This piece closes the drive end of a 4 kW servo motor, holds its front bearing and bolts it to a robot arm. Datum: the arm's mounting face, z rearward along the shaft.
- Arm: pilot 200 h7, 4 forward; outline 220 square, corners on 267; four M12 at 45° on a 235 circle. M8 screws must be able to jack it off.
- Oil seal 38 × 58 × 8, z −3 to 5.
- Bearing 80 × 18 in a steel sleeve 86 outside, z 11 to 29; behind it a retainer with four M4 on a 95 circle, the first horizontal.
- Frame: end face at z 17, bore 198; four M6 tie bolts at radius 114.5, 31° from horizontal, anticlockwise seen from behind, and every quarter turn, tips at z 8.
- Windings fill radii 55 to 90 from z 24 rearward.

Loads: 1,050 N across the bearing, 340 N rearward, 59 N m of twist from the frame. IP65, grease in front. 4,000 a year.

The bearing, seal, pilot and frame must share one axis, and the shape between them is mostly thin web. At 4,000 a year that suits a die casting in A380, with 0.5 mm left on the faces that are then turned.

The web is 4 thick, from z 4 to 8. Four ribs in front and eight behind stiffen it between bearing and flange. The flange is 17 thick under the frame and steps down to 14 at the corners for the M12 heads. Its rim is cored from behind to 4 mm walls, so no thick mass is left to shrink.

A 9 mm spigot enters the frame. Its 1.6 mm groove squeezes a 2 mm O-ring by a fifth. The M6 threads are 10.5 deep and take about 9 mm of bolt, one and a half diameters. Four M8 jacking threads lie on a 252 circle, beside the mounting holes. Machined faces are masked from the paint.

The model, in CadQuery:

```python
"""Front shield."""

import math
import cadquery as cq

SLIP = 0.08
FRONT_SLIP = 0.03  # the frame is shrunk on to the stator, which opens its front seat by a further 0.08
STOCK = 0.5  # left on die castings for machining
DRAFT = 1  # outer walls of die castings
RIB_DRAFT = 3
EDGE_BREAK = 0.4  # on the flange's cut edges, which the fitter's hands meet
GROOVE_W = 2.7
GROOVE_DEEP = 1.6
GROOVE_FROM = 2.3
PITCH = {2.5: 0.45, 3: 0.5, 4: 0.7, 5: 0.8, 6: 1, 8: 1.25, 10: 1.5}
DRILL_POINT = 140
FLANGE, FLANGE_CORNERS, CORNER_T, FLANGE_T = 220, 267, 14, 17
PILOT_D, PILOT_H = 200, 4
MOUNT_D, MOUNT_PCD = 13.5, 235
JACK_M, JACK_PCD, JACK_ANGLE, JACK_SINK = 8, 252, 52.5, 11
RECESS_D, RECESS_AT, RIB_W = 190, 4, 4.5
SEAL_BOSS_D, SEAL_AT = 68, -3
SEAL_OD = 58
SEAL_W = 8
SEAL_STOP_D = 54
WEB_AT, FRONT_RIB_AT, FRONT_BOSS_D = 8, 16, 93
SPIGOT_H = 9
FRONT_SPIGOT_D = 198
SPIGOT_WALL = 4.5
ARM_HALF, ARM_TIP, ARM_SHOULDER = 55, 102, 69  # the cross-shaped faces that the frame stands on
RIM_WALL, RIM_LAND, RIM_ROUND, MOUNT_BOSS, JACK_BOSS, TIE_BOSS = 4, 2, 1.5, 22, 13, 12  # the rim is cored from behind
TIE_M = 6
TIE_R = 114.5
TIE_ANGLE = 31
TIE_THREAD = 10.5
FRONT_BEARING, FRONT_BEARING_AT = (40, 80, 18), 11  # 6208
LINER_WALL = 3
RETAINER_BORE = 72
RETAINER_R = 47.5
RETAINER_THREAD = 9.2
STATOR_BORE = 110


def polar(r, angle):
    return r * math.cos(math.radians(angle)), r * math.sin(math.radians(angle))


def lean(height, angle):
    return height * math.tan(math.radians(angle))


def profile(points):
    """A closed outline through (u, v), or (u, v, radius) for a rounded corner."""
    outline = cq.Sketch().polygon([p[:2] for p in points + points[:1]])
    for u, v, radius in (p for p in points if len(p) == 3):
        outline = outline.reset().vertices(cq.NearestToPointSelector((u, v, 0))).fillet(radius)
    return outline.reset()


def turned(points):
    """A solid of revolution about Z, from its (r, z) outline."""
    return cq.Workplane("XZ").placeSketch(profile(points)).revolve(360, (0, 0, 0), (0, 1, 0))


def drafted(outline, height, angle):
    """A solid that narrows from a level outline; a negative height points down."""
    end = outline.offset2D(-lean(abs(height), angle), "intersection")[0].translate(cq.Vector(0, 0, height))
    return cq.Solid.makeLoft([outline, end], True)


def tapped_hole(size, thread):
    """A blind tapped hole from z = 0 down, with the tap drill's run-out and point."""
    r, deep = (size - PITCH[size]) / 2, thread + 2 * PITCH[size]
    return turned([(0, 0), (size / 2, 0), (size / 2, -thread), (r, -thread), (r, -deep), (0, -deep - lean(r, 90 - DRILL_POINT / 2))]).val()


def spigot_profile(diameter, foot, height, slip=SLIP):
    """A spigot with its O-ring groove and lead-in, from its foot to its end; a negative height points to the front."""
    r, way = (diameter - slip) / 2, math.copysign(1, height)
    floor, near, far = diameter / 2 - GROOVE_DEEP, foot + way * GROOVE_FROM, foot + way * (GROOVE_FROM + GROOVE_W)
    return [(r, foot), (r, near), (floor, near), (floor, far), (r, far), (r, foot + height - way * 0.8), (r - 0.4, foot + height)]


FRONT_SEAT_D = FRONT_BEARING[1] + 2 * LINER_WALL
RETAINER_AT = FRONT_BEARING_AT + FRONT_BEARING[2]
FRONT_PILOT = [(PILOT_D / 2 - 0.5, -PILOT_H), (PILOT_D / 2, 0.5 - PILOT_H), (PILOT_D / 2, 0)]
PILOT_MOUTH = [(RECESS_D / 2 + EDGE_BREAK, -PILOT_H), (RECESS_D / 2 - EDGE_BREAK, 2 * EDGE_BREAK - PILOT_H)]
FRONT_SEAL_SEAT = [(SEAL_OD / 2 + 0.4, SEAL_AT), (SEAL_OD / 2, SEAL_AT + 1), (SEAL_OD / 2, SEAL_AT + SEAL_W), (SEAL_STOP_D / 2, SEAL_AT + SEAL_W)]
FRONT_LINER_SEAT = [(FRONT_SEAT_D / 2 + 0.5, RETAINER_AT), (FRONT_SEAT_D / 2, RETAINER_AT - 0.5), (FRONT_SEAT_D / 2, FRONT_BEARING_AT)]
FRONT_SPIGOT = spigot_profile(FRONT_SPIGOT_D, FLANGE_T, SPIGOT_H, FRONT_SLIP)


def rim_pockets():
    """The cores in the flange's rim, between its walls, its ribs and the bosses of its holes."""
    wall, rib = RIM_WALL + RIM_ROUND, RIM_WALL + 2 * RIM_ROUND
    back = cq.Workplane("XY", origin=(0, 0, FLANGE_T + STOCK))
    plan = back.rect(FLANGE - 2 * wall, FLANGE - 2 * wall).extrude(-1)
    plan = plan.intersect(
        cq.Workplane("XY", origin=(0, 0, FLANGE_T + STOCK))
        .circle(FLANGE_CORNERS / 2 - wall)
        .circle(FRONT_SPIGOT_D / 2 + RIM_LAND + RIM_ROUND)
        .extrude(-1)
    )
    for radius, angle, boss in ((MOUNT_PCD / 2, 45, MOUNT_BOSS), (JACK_PCD / 2, JACK_ANGLE, JACK_BOSS), (TIE_R, TIE_ANGLE, TIE_BOSS)):
        plan = plan.cut(
            cq.Workplane("XY", origin=(0, 0, FLANGE_T + STOCK))
            .polarArray(radius, angle, 360, 4)
            .circle(boss / 2 + RIM_ROUND)
            .extrude(-1)
        )
    for angle in (0, TIE_ANGLE, 90 - TIE_ANGLE):
        plan = plan.cut(
            cq.Workplane("XY", origin=(0, 0, FLANGE_T + STOCK))
            .polarArray(FLANGE / 2, angle, 360, 4)
            .rect(FLANGE / 2, rib)
            .extrude(-1)
        )
    pockets = []
    for face in plan.faces(">Z").vals():
        outline = face.outerWire().offset2D(RIM_ROUND)[0]
        pocket = cq.Workplane(obj=drafted(outline, RIM_WALL - FLANGE_T - STOCK, RIB_DRAFT))
        pockets += pocket.faces("<Z").edges().fillet(0.6).solids().vals()
    return cq.Workplane("XY").newObject(pockets)


def front_casting():
    """The front shield as it leaves the die."""
    recess, boss, spigot, seat = RECESS_D / 2, SEAL_BOSS_D / 2, FRONT_SPIGOT_D / 2, FRONT_SEAT_D / 2
    inside, nose, back, end, hub_end = spigot - SPIGOT_WALL, -PILOT_H - STOCK, FLANGE_T + STOCK, FLANGE_T + SPIGOT_H + STOCK, RETAINER_AT + STOCK
    shield = (
        cq.Workplane("XY", origin=(0, 0, -STOCK))
        .rect(FLANGE, FLANGE)
        .extrude(FLANGE_T + 2 * STOCK, taper=DRAFT)
        .intersect(
            cq.Workplane("XY", origin=(0, 0, -STOCK))
            .circle(FLANGE_CORNERS / 2)
            .extrude(FLANGE_T + 2 * STOCK, taper=DRAFT)
        )
    )
    # corners stepped down for the heads of the mounting bolts
    corner = [(ARM_HALF - 7, FLANGE / 2 + 4), (ARM_SHOULDER, ARM_TIP), (ARM_SHOULDER, ARM_SHOULDER), (ARM_TIP, ARM_SHOULDER), (FLANGE / 2 + 4, ARM_HALF - 7), (FLANGE, FLANGE)]
    outline = cq.Wire.makePolygon([cq.Vector(x, y, back) for x, y in corner], close=True)
    step = cq.Workplane(obj=drafted(outline, CORNER_T - back, RIB_DRAFT)).cut(
        cq.Workplane("XY").circle(spigot + RIM_LAND + 1).extrude(back + 1)
    )
    for k in range(4):
        shield = shield.cut(step.rotate((0, 0, 0), (0, 0, 1), 90 * k))
    shield = shield.cut(cq.Workplane("XY").circle(recess + 2).extrude(back + 1, both=True))
    shield = shield.cut(rim_pockets())
    # pilot, web, seal boss, bearing boss and spigot
    shield = shield.union(turned([
        (SEAL_OD / 2 - 0.3, SEAL_AT), (boss - 0.4, SEAL_AT, 1.2), (boss + 0.2, RECESS_AT, 1.5), (recess - 0.5, RECESS_AT, 2), (recess, nose),
        (PILOT_D / 2 + STOCK, nose), (PILOT_D / 2 + STOCK + 0.2, -STOCK), (spigot + STOCK + 0.2, back), (spigot + STOCK - 0.1, end), (inside, end),
        (inside - 0.8, WEB_AT, 2), (FRONT_BOSS_D / 2 + 0.5, WEB_AT, 1.5), (FRONT_BOSS_D / 2, hub_end), (seat - 0.25, hub_end), (seat - 0.85, FRONT_BEARING_AT + STOCK, 0.8),
        (RETAINER_BORE / 2, FRONT_BEARING_AT + STOCK), (RETAINER_BORE / 2 - 0.3, WEB_AT, 0.8), (SEAL_STOP_D / 2 - 0.6, WEB_AT), (SEAL_STOP_D / 2 - 0.3, SEAL_AT + SEAL_W - STOCK),
        (SEAL_OD / 2 - 0.75, SEAL_AT + SEAL_W - STOCK)]))
    # four ribs across the recess
    half = RIB_W / 2
    flank = [(half, 0, 1), (half + 0.4, RECESS_AT - 0.7, 1.2), (half + 2.4, RECESS_AT + 1)]
    section = profile(flank + [(-x, *rest) for x, *rest in flank[::-1]])
    for angle in range(45, 360, 90):
        across = cq.Plane((*polar(boss - 1, angle), 0), (*polar(1, angle + 90), 0), (*polar(1, angle), 0))
        shield = shield.union(cq.Workplane(across).placeSketch(section).extrude(recess - boss + 2))
    # eight ribs and four screw bosses inside
    shield = shield.union(
        cq.Workplane("XY", origin=(0, 0, WEB_AT - 1))
        .polarArray((FRONT_BOSS_D / 2 + inside) / 2, 22.5, 360, 8)
        .rect(inside - FRONT_BOSS_D / 2 + 2, RIB_W)
        .extrude(FRONT_RIB_AT - WEB_AT + 1, taper=RIB_DRAFT)
    )
    screw_boss = cq.Solid.makeCone(4.4, 4, hub_end - WEB_AT + 1)
    return shield.union(
        cq.Workplane("XY", origin=(0, 0, WEB_AT - 1))
        .polarArray(RETAINER_R, 0, 360, 4)
        .eachpoint(lambda loc: screw_boss.moved(loc), True)
    )


shield = front_casting().intersect(turned([
    (FRONT_SEAL_SEAT[0][0], -PILOT_H), *FRONT_PILOT, (FLANGE, 0), (FLANGE, FLANGE_T), *FRONT_SPIGOT, (STATOR_BORE / 2 + 5, FLANGE_T + SPIGOT_H), (STATOR_BORE / 2 + 5, RETAINER_AT),
    *FRONT_LINER_SEAT, (SEAL_STOP_D / 2, FRONT_BEARING_AT), *FRONT_SEAL_SEAT[::-1]]))
flange_face = shield.faces("|Z").faces(cq.NearestToPointSelector((0, 0, 0))).val()
shield = shield.newObject(flange_face.outerWire().Edges()).chamfer(EDGE_BREAK)
shield = shield.cut(turned([*PILOT_MOUTH, (PILOT_MOUTH[1][0], -PILOT_H)]))

front = cq.Workplane(cq.Plane((0, 0, 0), (1, 0, 0), (0, 0, -1)))
corners = cq.Workplane("XY", origin=(0, 0, CORNER_T))
for side in (front, corners):
    shield = (
        shield.copyWorkplane(side)
        .polarArray(MOUNT_PCD / 2, 45, 360, 4)
        .cskHole(MOUNT_D, MOUNT_D + 2 * EDGE_BREAK, 90, CORNER_T)
    )
shield = (
    shield.copyWorkplane(front)
    .polarArray(JACK_PCD / 2, -JACK_ANGLE, 360, 4)
    .cskHole(JACK_M, JACK_SINK, 90, CORNER_T)
)
shield = (
    shield.copyWorkplane(corners)
    .polarArray(JACK_PCD / 2, JACK_ANGLE, 360, 4)
    .cskHole(JACK_M, JACK_M + 2 * EDGE_BREAK, 90, CORNER_T)
)

tie_hole = tapped_hole(TIE_M, TIE_THREAD)
shield = shield.cut(
    cq.Workplane("XY", origin=(0, 0, FLANGE_T))
    .polarArray(TIE_R, TIE_ANGLE, 360, 4)
    .eachpoint(lambda loc: tie_hole.moved(loc), True)
)
retainer_hole = tapped_hole(4, RETAINER_THREAD)
shield = shield.cut(
    cq.Workplane("XY", origin=(0, 0, RETAINER_AT))
    .polarArray(RETAINER_R, 0, 360, 4)
    .eachpoint(lambda loc: retainer_hole.moved(loc), True)
)

result = shield
```
